- Job: open-topped flare that leads fibre cords out of a raceway channel, down or sideways, at 30 mm radius or more.
- Channel inside: 240 mm wide at the top, 96 mm deep, walls leaning in 2°, floor corners R12. Cords may meet a 1.5 mm step at most and must not touch the sawn end.
- Rail faces, 15 mm out from the inside: one each side, 24 mm below the top edge; two under the floor, 160 mm apart.
- On each rail: an M6 screw, its 6.5 mm square neck 1 mm proud, and a nut with a 14.2 mm flange, clamping with up to 780 N. The part slides off lengthwise with nuts slackened 1 mm.
- Loads: 50 N at the outer edge; 100 N pull-off.
- Room: 50 mm past the sawn end, 35 mm out from the channel's inside, 10 mm above its top.
- The cover catches at each side; its lip is unsettled.
- Indoors; 20,000 a year.

The cord face gets a 38 mm radius. It turns a cord about 80° and ends 41 mm past the sawn end; 50 mm would turn only 69° in the room given.

The part is injection moulded in PVC, with a 3 mm flare. Everything is drawn along the channel's axis, so the mould needs no slides: the sleeve and legs taper by 0.5°, and the fork slots open towards the channel, which is also how the part leaves its screws.

The sleeve has 0.4 mm of play a side and thins to a 0.5 mm edge, so cords climb 1.2 mm. Four legs, 17.5 mm wide at the tips, lie on the rails. Their 7 mm slots clear the 6.5 mm necks, and the tips are ramped to ride onto the rails. Paired webs tie the legs to the flare and, with the shoulders of the edge flanges, stop against the sawn end.

Two hooked tabs, 8.5 mm high, await the cover's final lip.

The part in FreeCAD (millimetres):

```python
"""Trumpet, standing on its sleeve: the channel's axis is z, its open top faces -y, its top edge is at y = 0 and its sawn end at z = 27."""

import FreeCAD as App
import Part
from FreeCAD import Vector
from math import radians, sqrt, tan

CHANNEL_W = 240  # inside, at the top
RAIL_H = 15  # from the inside of the wall to the face of a rail
PLAY = 0.4  # between channel and sleeve, a side
WIDTH, HEIGHT, LENGTH = 298, 125, 68  # over the rim
WALL = 3
BEND_R = 38
CORNER_R = 12  # outside of the sleeve
LEAN = 2  # the side walls open toward the top
RIM_R, ROOT_R, EDGE_BREAK = 1, 0.5, 0.4
SLEEVE_EDGE, EDGE_LAND, EDGE_RAMP = 1.2, 0.5, 2  # with play and draft, a cord climbs a step of 1.2
LEAD_L, LEAD_H = 13, 2  # the sleeve's top corners are cut back
STOP_Z = 27  # webs and flanges meet the channel's sawn end here
FLANGE_W, FLANGE_T = 8, 2
LEG_W, LEG_T, LEG_TIP_Z = 17.5, 2.5, 5
TIP_T, TIP_RAMP = 1.8, 2.5  # the forks' tips ride up onto the rails
SLOT_W, SLOT_L, SLOT_LEAD_R = 7, 14.5, 2.5
WEB_T = 1.8
SIDE_LEG_Y = 24
FLOOR_LEG_PITCH = 160  # forked like the side legs
TAB_W, TAB_T, TAB_H = 8, 3, 8.5
TAB_STEM, TAB_NECK, TAB_LAND = 4.5, 4.5, 1
PAD_W, PAD_L, PAD_T, PAD_PITCH = 9, 4, 2.5, 160  # gate pads behind the floor's rim, out of the cords' way
WEB_MARK_W, WEB_MARK_DEPTH = 8, 0.4  # ejector blades on the webs' ends
MARK_D, MARK_DEPTH = 10, 0.2  # ejector marks on the back of the flare
SIDE_MARKS = ((22, 9), (18, 57), (13, 90), (8, 112))  # out from the wall, along it
FLOOR_MARKS = ((18, 0), (18, 45))
DRAFT, RIB_DRAFT = 1, 0.5
SLEEVE_W = CHANNEL_W - 2 * PLAY
LEG_GAP = RAIL_H + PLAY
REACH = (WIDTH - SLEEVE_W) / 2  # of the flare, beyond the sleeve
FLOOR_Y = HEIGHT - REACH
THROAT_Z = LENGTH - sqrt(BEND_R**2 - (BEND_R - WALL - REACH) ** 2)  # where the flare begins
BEND_CENTRE = Vector(BEND_R - WALL, THROAT_Z, 0)
RIM_Z = THROAT_Z + sqrt((BEND_R - WALL) ** 2 - (BEND_R - WALL - REACH) ** 2)  # the rim's lower edge
FLOOR_X = SLEEVE_W / 2 - FLOOR_Y * tan(radians(LEAN))
SLOT_Z = LEG_TIP_Z + SLOT_L - SLOT_W / 2  # centre of the slot's round end
SLOPE, RIB_SLOPE = tan(radians(DRAFT)), tan(radians(RIB_DRAFT))
OPEN_TOP = App.Placement(Vector(0, 0, THROAT_Z), App.Rotation(Vector(1, 0, 0), -DRAFT))  # face of the edge flanges


def on_side(y):
    """A place on the outside of the right wall: x points out, y along the wall."""
    wall_top = App.Placement(Vector(SLEEVE_W / 2, 0, 0), App.Rotation(Vector(0, 0, 1), LEAN))
    return wall_top * App.Placement(Vector(0, y, 0), App.Rotation())


def on_floor(x):
    return App.Placement(Vector(x, FLOOR_Y, 0), App.Rotation(Vector(0, 0, 1), 90))


def placed(shape, placement):
    """A copy of the shape, moved as a whole."""
    moved = shape.copy()
    moved.Placement = placement * shape.Placement
    return moved


def both_sides(shape):
    """A shape on the right and its twin on the left."""
    right = Part.makeCompound([shape])  # mirror() would apply the shape's own placement twice
    return Part.makeCompound([right, right.mirror(Vector(0, 0, 0), Vector(1, 0, 0))])


def polygon(points):
    return Part.Face(Part.makePolygon([Vector(x, y, 0) for x, y in points + points[:1]]))


def bend_disc(radius):
    return Part.Face(Part.Wire(Part.makeCircle(radius, BEND_CENTRE)))


def upright_slab(section, depth):
    """A section set upright, its y along z, and extruded this far to either side."""
    slab = section.extrude(Vector(0, 0, 2 * depth)).translated(Vector(0, 0, -depth))
    return slab.rotated(Vector(0, 0, 0), Vector(1, 0, 0), 90)


def tapered_block(length, width, height, slope):
    """A block that stands centred on the origin and narrows upward."""
    x, y, inset = length / 2, width / 2, height * slope
    block = Part.makeWedge(-x, 0, -y, inset - y, inset - x, x, height, y, y - inset, x - inset)
    return block.rotated(Vector(0, 0, 0), Vector(1, 0, 0), 90)


def leg_faces(z):
    """How far a leg's inner and outer face stand off the sleeve at this height."""
    grown = (z - LEG_TIP_Z) * RIB_SLOPE
    return LEG_GAP - grown, LEG_GAP + LEG_T + grown


def flare_band(outer_r, inner_r):
    """A band round the centre of the bend, from the throat to the rim."""
    bounds = polygon(
        [
            (-2 * WALL, THROAT_Z),
            (REACH - (RIM_Z - THROAT_Z) * SLOPE, THROAT_Z),
            (REACH, RIM_Z),
            (REACH - 2 * WALL * SLOPE, RIM_Z + 2 * WALL),
            (-2 * WALL, RIM_Z + 2 * WALL),
        ]
    )
    return bend_disc(outer_r).cut(bend_disc(inner_r)).common(bounds).Faces[0]


def round_the_u(section):
    """A section swept along both walls and the floor."""
    start = on_side(-2 * FLANGE_T)
    top = start.Base
    corner = Vector(FLOOR_X, FLOOR_Y, 0)
    setback = CORNER_R * tan(radians((90 - LEAN) / 2))
    wall_end = corner + (top - corner).normalize() * setback
    floor_end = corner - Vector(setback, 0, 0)
    centre = floor_end - Vector(0, CORNER_R, 0)
    middle = centre + (corner - centre).normalize() * CORNER_R
    left_top, left_wall_end, left_middle, left_floor_end = [
        Vector(-p.x, p.y, 0) for p in (top, wall_end, middle, floor_end)
    ]
    u_line = Part.Wire(
        [
            Part.LineSegment(top, wall_end).toShape(),
            Part.Arc(wall_end, middle, floor_end).toShape(),
            Part.LineSegment(floor_end, left_floor_end).toShape(),
            Part.Arc(left_floor_end, left_middle, left_wall_end).toShape(),
            Part.LineSegment(left_wall_end, left_top).toShape(),
        ]
    )
    upright = start * App.Placement(Vector(0, 0, 0), App.Rotation(Vector(1, 0, 0), 90))
    return u_line.makePipeShell([placed(section, upright).OuterWire], True, False)


def edge_flange():
    """The band that stiffens the right wall's open edge and ends in a shoulder."""
    shoulder = FLANGE_W - WALL
    band = flare_band(BEND_R - WALL / 2, BEND_R - FLANGE_W)
    foot = polygon(
        [
            (-WALL / 2, STOP_Z),
            (shoulder - (THROAT_Z - STOP_Z) * SLOPE, STOP_Z),
            (shoulder, THROAT_Z),
            (-WALL / 2, THROAT_Z),
        ]
    )
    flange = upright_slab(band, 2 * FLANGE_T).fuse(upright_slab(foot, 2 * FLANGE_T)).removeSplitter()
    beyond = Part.makeBox(2 * WIDTH, LENGTH, 2 * LENGTH, Vector(-WIDTH, FLANGE_T, -LENGTH))
    return placed(flange, on_side(0)).cut(placed(beyond, OPEN_TOP))


def edge_break():
    """What a chamfer takes off the right flare's open edge."""
    corner = polygon([(-EDGE_BREAK, -EDGE_BREAK), (2 * EDGE_BREAK, -EDGE_BREAK), (-EDGE_BREAK, 2 * EDGE_BREAK)])
    ring = corner.revolve(Vector(BEND_R, 0, 0), Vector(0, 1, 0), 90)
    return placed(ring.translated(Vector(SLEEVE_W / 2 - WALL, 0, 0)), OPEN_TOP)


def forked_leg():
    """A leg that lies on a rail of the channel, tied to the back of the flare by two webs."""
    ramp_z, outer = LEG_TIP_Z + TIP_RAMP, leg_faces(LEG_TIP_Z)[1]
    side = polygon(
        [
            (-WALL / 2, STOP_Z),
            (leg_faces(STOP_Z)[0], STOP_Z),
            (leg_faces(ramp_z)[0], ramp_z),
            (outer - TIP_T, LEG_TIP_Z),
            (outer, LEG_TIP_Z),
            (leg_faces(LENGTH)[1], LENGTH),
            (-WALL / 2, LENGTH),
        ]
    )
    web_mark = Part.makePlane(
        WEB_MARK_W, 2 * WEB_MARK_DEPTH, Vector((LEG_GAP - WEB_MARK_W) / 2, STOP_Z - WEB_MARK_DEPTH, 0)
    )
    side = side.common(bend_disc(BEND_R - WALL / 3)).cut(web_mark).Faces[0]
    mouth = SLOT_W / 2 + (SLOT_Z - LEG_TIP_Z) * RIB_SLOPE
    root = LEG_W / 2 + (LENGTH - LEG_TIP_Z) * RIB_SLOPE
    outline = [
        Vector(-WALL, y, z)
        for y, z in (
            (SLOT_W / 2, SLOT_Z),
            (mouth, LEG_TIP_Z),
            (LEG_W / 2, LEG_TIP_Z),
            (root, LENGTH),
            (-root, LENGTH),
            (-LEG_W / 2, LEG_TIP_Z),
            (-mouth, LEG_TIP_Z),
            (-SLOT_W / 2, SLOT_Z),
        )
    ]
    slot_end = Part.Arc(outline[-1], Vector(-WALL, 0, SLOT_Z + SLOT_W / 2), outline[0]).toShape()
    fork = Part.Face(Part.Wire(Part.makePolygon(outline).Edges + [slot_end])).extrude(Vector(REACH, 0, 0))
    mouth_edges = [
        e for e in fork.Edges if e.CenterOfMass.z < ramp_z and abs(e.CenterOfMass.y) < LEG_W / 4
    ]
    fork = fork.makeFillet(SLOT_LEAD_R, mouth_edges)
    between_webs = tapered_block(
        REACH,
        LEG_W - 2 * WEB_T + 2 * (STOP_Z - LEG_TIP_Z) * RIB_SLOPE,
        LENGTH - STOP_Z,
        RIB_SLOPE,
    ).translated(Vector(leg_faces(STOP_Z)[0] - REACH / 2, 0, STOP_Z))
    return upright_slab(side, LEG_W).common(fork).cut(between_webs).removeSplitter()


def cover_tab():
    outline = polygon(
        [
            (TAB_LAND / 2, FLANGE_T / 2),
            (TAB_LAND / 2, -TAB_NECK),
            (1.5 * TAB_LAND, -TAB_H),
            (TAB_W - TAB_LAND / 2, -TAB_H),
            (TAB_W - TAB_LAND / 2, TAB_LAND - TAB_H),
            (TAB_STEM, -TAB_NECK),
            (TAB_STEM, FLANGE_T / 2),
        ]
    )
    blank = outline.extrude(Vector(0, 0, 2 * TAB_T)).translated(Vector(0, 0, -TAB_T))
    ellipse = Part.Ellipse(Vector(TAB_W / 2, 0, 0), TAB_W / 2, TAB_T / 2).toShape()
    tab = upright_slab(Part.Face(Part.Wire(ellipse)), TAB_H).common(blank)
    return tab.translated(Vector(SLEEVE_W / 2 - WALL, 0, THROAT_Z))


def gate_pad():
    pad = tapered_block(PAD_W, PAD_L, PAD_T, SLOPE).rotated(Vector(0, 0, 0), Vector(1, 0, 0), 180)
    return pad.translated(Vector(PAD_PITCH / 2, HEIGHT - PAD_L / 2, RIM_Z))


def ejector_marks():
    points = [on_side(y).multVec(Vector(out, 0, 0)) for out, y in SIDE_MARKS]
    points += [on_floor(x).multVec(Vector(out, 0, 0)) for out, x in FLOOR_MARKS]
    points += [Vector(-p.x, p.y, p.z) for p in points if p.x > MARK_D]  # the middle one has no twin
    pins = Part.makeCompound([Part.makeCylinder(MARK_D / 2, LENGTH, p) for p in points])
    return pins.common(round_the_u(flare_band(BEND_R - WALL + MARK_DEPTH, BEND_R - FLANGE_W)))


# The flare, on a sleeve that thins toward its edge
edge = -THROAT_Z * RIB_SLOPE
sleeve = Part.makePolygon(
    [
        Vector(-WALL, THROAT_Z, 0),
        Vector(edge - SLEEVE_EDGE, EDGE_RAMP, 0),
        Vector(edge - EDGE_LAND, 0, 0),
        Vector(edge, 0, 0),
        Vector(0, THROAT_Z, 0),
    ]
)
rim = Vector(REACH, RIM_Z, 0)
up_rim, inward = Vector(-SLOPE, 1, 0).normalize(), Vector(-1, -SLOPE, 0).normalize()
aside = (rim - BEND_CENTRE).dot(inward) + RIM_R
rim_centre = BEND_CENTRE + inward * aside + up_rim * sqrt((BEND_R - RIM_R) ** 2 - aside**2)
round_start = rim_centre - inward * RIM_R
round_end = rim_centre + (rim_centre - BEND_CENTRE).normalize() * RIM_R
mid_bend = Vector(-1, 1, 0).normalize()
bend = [
    Part.Arc(Vector(0, THROAT_Z, 0), BEND_CENTRE + mid_bend * (BEND_R - WALL), rim),
    Part.LineSegment(rim, round_start),
    Part.Arc(round_start, rim_centre + Vector(0, RIM_R, 0), round_end),
    Part.Arc(round_end, BEND_CENTRE + mid_bend * BEND_R, Vector(-WALL, THROAT_Z, 0)),
]
wall = Part.Face(Part.Wire(sleeve.Edges + [curve.toShape() for curve in bend]))
flare = round_the_u(wall).cut(ejector_marks())

# Flanges and legs; the legs are rounded where they leave the wall
leg = forked_leg()
legs = both_sides(
    Part.makeCompound([placed(leg, on_side(SIDE_LEG_Y)), placed(leg, on_floor(FLOOR_LEG_PITCH / 2))])
)


def leaves_wall(e):
    """Whether a leg and the wall meet in this edge, above the webs' ends."""
    middle = e.valueAt(e.getParameterByLength(e.Length / 2))
    if middle.z < STOP_Z + ROOT_R:
        return False
    point = Part.Vertex(middle)
    return point.distToShape(legs)[0] < 0.01 and point.distToShape(flare)[0] < 0.01


trumpet = flare.fuse(both_sides(edge_flange())).fuse(legs).removeSplitter()
trumpet = trumpet.makeFillet(ROOT_R, [e for e in trumpet.Edges if leaves_wall(e)])

# The open top, with the sleeve's lead-in and a broken edge where cords are laid in
top_outline = [
    Vector(-WIDTH, y, z)
    for y, z in (
        (-TAB_H, 0),
        (LEAD_H, 0),
        ((THROAT_Z - LEAD_L) * SLOPE, LEAD_L),
        (0, THROAT_Z),
        (LENGTH * SLOPE, THROAT_Z + LENGTH),
        (-TAB_H, THROAT_Z + LENGTH),
        (-TAB_H, 0),
    )
]
open_top = Part.Face(Part.makePolygon(top_outline)).extrude(Vector(2 * WIDTH, 0, 0))
trumpet = trumpet.cut(open_top).cut(both_sides(edge_break()))
trumpet = trumpet.fuse(both_sides(cover_tab())).fuse(both_sides(gate_pad())).removeSplitter()

result = trumpet
Part.show(result)
```
